- Drives one side of a heavy gantry along a toothed rack, from a belt pulley.
- Datum: inner face of the gantry's side plate, outward positive.
- Two 6002 bearings (bore 15 mm) at 0 to 9 and 31 to 40 mm, with a loose sleeve between.
- Pulley at 40 to 70 mm: bore 15 mm, keyway 5 mm. Pulley, inner rings and sleeve must be clamped as one stack from the outer end.
- Rack: module 1.5, 20°, 22 mm wide, at -5 to -27 mm; its pitch line lies 18 mm below the axis.
- The spindle, complete with bearings, goes in from outside through a 45.5 mm opening in the side plate.
- Load: the gantry's 675 N peak is shared by two pinions, 338 N each, in both directions, at up to 400 mm/s.
- Dusty shop, teeth greased monthly. 400 a year.

A pitch radius of 18 mm at module 1.5 means 24 teeth. I cut them on the shaft itself, so no key or set screw can work loose under the pinion when the drive reverses. The tip diameter of 39 mm still passes the 45.5 mm opening.

The shaft is turned from C45, keyseated and hobbed. The teeth are induction hardened against dust and wear, and the journals ground. The teeth are 20 mm wide and start 6 mm inside the datum, which centres them on the rack. They are 0.08 mm thinner than nominal, for backlash.

A 19 mm neck stops the first inner ring. The journal is 15.01 mm, but the pulley seat 14.98 mm, so the bearings slide over it freely. The shaft ends at 69.5 mm, 0.5 mm inside the pulley's face, so an M5 end screw clamps the stack and not the shaft.

At the 14.4 mm grinding relief the tooth force bends the shaft with 360 N x 17.5 mm = 6.3 N m, about 21 MPa.

The model, in build123d:

```python
"""Pinion shaft."""

import math
from build123d import *

SIDES = (1, -1)  # right, left
FRAME_X = 780
MODULE, PINION_TEETH, PINION_FACE = 1.5, 24, 20
PINION_R, TOOTH_PITCH = MODULE * PINION_TEETH / 2, math.pi * MODULE
RACK_W = 22
CHEEK_X = 807
PULLEY_FACE = 17
PULLEY_FLANGE = 1.5
LARGE_HUB = 10
SHAFT_D = 15
SHOULDER_D = 19
JOURNAL_D = 15.01
PULLEY_SEAT_D = 14.98
RELIEF_W, RELIEF_D = 1.5, 14.4  # where the grinding wheel runs out
PINION_FILLET = 1.5
CARTRIDGE_L = 40
KEY, KEY_L, END_HOLE_L = 5, 20, 14  # parallel key 5 x 5
PULLEY_END = CARTRIDGE_L + LARGE_HUB + PULLEY_FACE + 2 * PULLEY_FLANGE
SHAFT_END = PULLEY_END - 0.5  # short of the pulley's face, so that the end screw clamps pulley, inner rings and spacer
PINION_SHOULDER, BACKLASH = CHEEK_X - FRAME_X - (RACK_W + PINION_FACE) / 2, 0.08
UP = (Align.CENTER, Align.CENTER, Align.MIN)
CUT = Mode.SUBTRACT


def at(x, y, z, way="+Z", across=None):
    """A place whose z axis points along way, and whose x axis along across."""
    unit = lambda word: tuple(float(word[0] + "1") * (a == word[1]) for a in "XYZ")
    return Location(Plane((x, y, z), x_dir=unit(across or ("+Y" if way[1] == "X" else "+X")), z_dir=unit(way)))


def on(homes, pattern):
    """A pattern of places, repeated on each home."""
    return [home * place for home in homes for place in pattern]


def polar(radius, angle):
    return radius * math.cos(math.radians(angle)), radius * math.sin(math.radians(angle))


def disc(d, z0, z1, mode=Mode.ADD, places=(Pos(),)):
    with Locations(*on(places, [Pos(0, 0, z0)])):
        Cylinder(d / 2, z1 - z0, align=UP, mode=mode)


def drill(places, d, depth):
    disc(d, -depth, 0, CUT, places)


def box_outline(u0, u1, v0, v1, radius=0):
    return [(u0, v0, radius), (u1, v0, radius), (u1, v1, radius), (u0, v1, radius)]


def centred(w, h, radius=0, u=0, v=0):
    return box_outline(u - w / 2, u + w / 2, v - h / 2, v + h / 2, radius)


def outline_sketch(corners, plane):
    """A closed outline of corners (u, v) or (u, v, radius)."""
    points, knees = [Vector(*c[:2]) for c in corners], []
    for k, corner in enumerate(corners):
        here, radius = points[k], corner[2] if len(corner) > 2 else 0
        back, ahead = (points[k - 1] - here).normalized(), (points[(k + 1) % len(points)] - here).normalized()
        half = math.radians(back.get_angle(ahead)) / 2
        knees.append([here + back * radius / math.tan(half), here + (back + ahead).normalized() * (radius / math.sin(half) - radius), here + ahead * radius / math.tan(half)] if radius else [here])
    edges = [Edge.make_three_point_arc(*knee) for knee in knees if len(knee) == 3]
    edges += [Edge.make_line(knees[k - 1][-1], knee[0]) for k, knee in enumerate(knees) if (knee[0] - knees[k - 1][-1]).length > 1e-6]
    face = Face(Wire(edges) if any(len(knee) == 3 for knee in knees) else Wire.make_polygon(points))
    with BuildSketch(plane) as sketch:
        add(face)
    return sketch.sketch


def prism(axis, corners, start, end, mode=Mode.ADD):
    """An outline extruded along an axis. Its corners are (y, z) for X, (x, z) for Y and (x, y) for Z."""
    plane, way = {"X": (Plane.YZ.offset(start), (1, 0, 0)), "Y": (Plane.XZ.offset(-start), (0, 1, 0)), "Z": (Plane.XY.offset(start), (0, 0, 1))}[axis]
    extrude(outline_sketch(corners, plane), amount=end - start, dir=way, mode=mode)


def turned(corners, mode=Mode.ADD):
    """A profile of corners (r, z), revolved about z."""
    revolve(outline_sketch(corners, Plane.XZ), Axis.Z, mode=mode)


KEY_PLACE = at(SHAFT_D / 2 - 3, 0, (CARTRIDGE_L + PULLEY_END) / 2, "+X", "+Z")


def reducer_shaft(shoulder):
    """From its shoulder through both bearings to the large pulley's keyseat and the end screw's thread."""
    journal, seat = JOURNAL_D / 2, PULLEY_SEAT_D / 2
    turned([(0, -shoulder), (SHOULDER_D / 2, -shoulder), (SHOULDER_D / 2, 0), (RELIEF_D / 2, 0), (RELIEF_D / 2, RELIEF_W), (journal, RELIEF_W), (journal, CARTRIDGE_L), (seat, CARTRIDGE_L),
            (seat, SHAFT_END - 0.8), (seat - 0.8, SHAFT_END), (0, SHAFT_END)])  # shaft seats 6002
    prism("X", centred(KEY, KEY_L, KEY / 2, 0, KEY_PLACE.position.Z), KEY_PLACE.position.X, SHAFT_D, CUT)  # keyed shaft 15
    drill([Pos(0, 0, SHAFT_END)], 5, END_HOLE_L)


base, root, tip = PINION_R * math.cos(math.radians(20)), PINION_R - 1.25 * MODULE, PINION_R + MODULE
involute = lambda r: math.degrees(math.tan(math.acos(base / r)) - math.acos(base / r))
half = lambda r: math.degrees((TOOTH_PITCH / 4 - BACKLASH / 2) / PINION_R) + involute(PINION_R) - involute(max(r, base))
flank = [base + (tip - base) * f for f in (0, 0.4, 1)]
near, far = -PINION_SHOULDER, -PINION_SHOULDER - PINION_FACE
with BuildPart() as pinion:
    with BuildSketch(Plane.XY.offset(near)):
        with BuildLine():
            for k in range(PINION_TEETH):
                a, b = 360 * k / PINION_TEETH, 360 * (k + 1) / PINION_TEETH
                for s in SIDES:
                    Line(polar(root, a + s * half(root)), polar(base, a + s * half(base)))
                    ThreePointArc(*[polar(r, a + s * half(r)) for r in flank])
                ThreePointArc(polar(tip, a - half(tip)), polar(tip, a), polar(tip, a + half(tip)))
                Line(polar(root, a + half(root)), polar(root, b - half(root)))
        make_face()
    extrude(amount=PINION_FACE, dir=(0, 0, -1))
    for z, s in ((near, 1), (far, -1)):  # chamfers on the teeth's ends
        turned([(tip - 2, z + s), (tip + 1, z + s), (tip + 1, z - 2 * s)], CUT)
    reducer_shaft(PINION_SHOULDER)
    fillet([edge for edge in pinion.edges().filter_by(GeomType.CIRCLE).filter_by_position(Axis.Z, near - 1, near + 1) if math.isclose(edge.radius, SHOULDER_D / 2)], PINION_FILLET)

result = pinion.part
```
